Design the 20-tooth gear that is also the outer half of a slip clutch in a toy's gear train. It meshes at 16 mm with a 12-tooth acetal pinion of module 1, pressure angle 20 degrees, profile shift +0.25. It runs loose on a 4.7 mm cross axle that turns at 192 rpm, and has 8 mm of room along it. Beside its closed end turn a second such pinion, on the same axle, and the 36-tooth gear that it drives. Their flat faces leave a ring free between 5.4 and 7.1 mm from the axle's middle, where their teeth are bevelled, 2 mm deep over 2.25 mm. Inside it sits an acetal hub 6.4 mm long, with round seats of 6.5 mm radius and three sprung noses 120 degrees apart. The noses reach 7.1 mm when free; they should be bent 0.15 mm at rest and 0.5 mm as they slip. Their steep side spans 3 degrees and is driven clockwise, seen from the open end. The clutch lets go at 0.07 N m. It is dry, and 30,000 are needed a year.

The hub has to sit within the gear's own width, so the gear becomes a cup: 7.8 mm wide, with a 1.2 mm floor and a 6.6 mm deep bore. The hub's seats centre it with 0.1 mm of clearance at a bore radius of 6.6 mm.

Eighteen notches, 0.35 mm deep, line the bore. Eighteen divides by three, so all the noses drop in together. The notch bottom at 6.95 mm leaves each nose bent by 0.15 mm, and the land between notches bends it by 0.5 mm. The driving flank takes 3 degrees and the other 11.

A profile shift of -0.25 matches the pinion at the 16 mm centres. The tooth roots stand at 8.5 mm radius, which leaves a wall of 1.55 mm outside the notches.

I mould it in nylon, so that neither the acetal pinion nor the acetal noses rub on their own material. It is fed on the floor, away from the teeth: on the outer face at 6.25 mm radius, opposite the bevels of the two gears beside it. A gate 0.8 mm wide stays 0.45 mm inside the edges of that ring, where the bevels are 0.45 x 2 / 2.25 = 0.4 mm deep. A stub of up to 0.3 mm therefore clears both gears, even when the play along the axle is used up. A 4.9 mm hole runs on the axle, and a cone at the mouth leads the noses in.

The part in FreeCAD (millimetres):

```python
"""Gear 20. The clutch gear: a cup that runs loose on the layshaft, with notches in its bore for the clutch hub."""

import FreeCAD as App
import Part
from FreeCAD import Vector
from math import acos, cos, degrees, pi, radians, sin, tan

THICK = 7.8  # the gear's width
HOLE = 4.89  # the hole that runs on the axle, drawn straight
LAY_WHEEL = 20
MODULE, SHIFT, BACKLASH, PRESSURE_ANGLE = 1, 0.25, 0.16, 20
CLUTCH_R, CLUTCH_FLOOR, NOTCHES, NOTCH_DEEP, NOTCH_STEEP, NOTCH_FLAT = 6.6, 1.2, 18, 0.35, 3, 11  # the flanks in degrees round the bore
Z_AXIS = Vector(0, 0, 1)


def polar(r, angle, z=0):
    return Vector(r * cos(radians(angle)), r * sin(radians(angle)), z)


def polygon(points):
    return Part.Face(Part.makePolygon(points + points[:1]))


def turned(*points):
    """A solid of revolution about z, from (r, z) corners."""
    return polygon([Vector(r, 0, z) for r, z in points]).revolve(Vector(), Z_AXIS, 360)


def teeth(module, count, shift, backlash, tip=1.0, root=1.25):
    """The outline of an involute gear, with a tooth on +x."""
    angle, pitch_r = radians(PRESSURE_ANGLE), module * count / 2
    base_r, tip_r, root_r = pitch_r * cos(angle), pitch_r + module * (tip + shift), pitch_r - module * (root - shift)
    low_r = max(base_r, root_r)

    def half(r):
        roll = acos(min(base_r / r, 1))
        return degrees((pi / 2 + 2 * shift * tan(angle) - backlash / module) / count + tan(angle) - angle - tan(roll) + roll)

    flank, step = (low_r, 0.6 * low_r + 0.4 * tip_r, tip_r), 360 / count
    sides = []
    for side in (-1, 1):
        edges = []
        if root_r < low_r:
            edges.append(Part.makeLine(polar(root_r, side * half(low_r)), polar(low_r, side * half(low_r))))
        edges.append(Part.Arc(*[polar(r, side * half(r)) for r in flank]).toShape())
        sides.append(edges)
    crest = Part.makeLine(polar(tip_r, -half(tip_r)), polar(tip_r, half(tip_r)))
    gap = Part.makeLine(polar(root_r, half(low_r)), polar(root_r, step - half(low_r)))
    tooth = sides[0] + [crest] + sides[1][::-1] + [gap]  # in order round the outline
    return Part.Face(Part.Wire([edge.rotated(Vector(), Z_AXIS, k * step) for k in range(count) for edge in tooth]))


def gear(count, shift):
    """The blank of a module 1 kit gear, its teeth bevelled on both sides."""
    tip_r = MODULE * (count / 2 + 1 + shift)
    root_r = tip_r - 2.25 * MODULE
    outline = teeth(MODULE, count, shift, BACKLASH)
    blank = outline.translated(Vector(0, 0, -THICK / 2)).extrude(Vector(0, 0, THICK))
    for way in (1, -1):
        bevel = turned((root_r + 0.4, way * THICK / 2), (tip_r + 0.4, way * THICK / 2), (tip_r + 0.4, way * (THICK / 2 - 2)))
        # half a tooth round, so that the seam falls in a gap
        blank = blank.cut(bevel.rotated(Vector(), Z_AXIS, 180 / count))
    return blank


step, top = 360 / NOTCHES, THICK / 2
part = gear(LAY_WHEEL, -SHIFT)
notches = polygon([polar(r, k * step + a, top) for k in range(NOTCHES) for r, a in ((CLUTCH_R, -NOTCH_FLAT), (CLUTCH_R + NOTCH_DEEP, 0), (CLUTCH_R, NOTCH_STEEP))])
part = part.cut(notches.extrude(Vector(0, 0, CLUTCH_FLOOR - THICK)))
part = part.cut(Part.makeCone(CLUTCH_R - 0.1, CLUTCH_R + 0.7, 0.8, Vector(0, 0, top - 0.8)))  # lead-in
part = part.cut(Part.makeCylinder(HOLE / 2, THICK, Vector(0, 0, -top)))

result = part
Part.show(result)
```
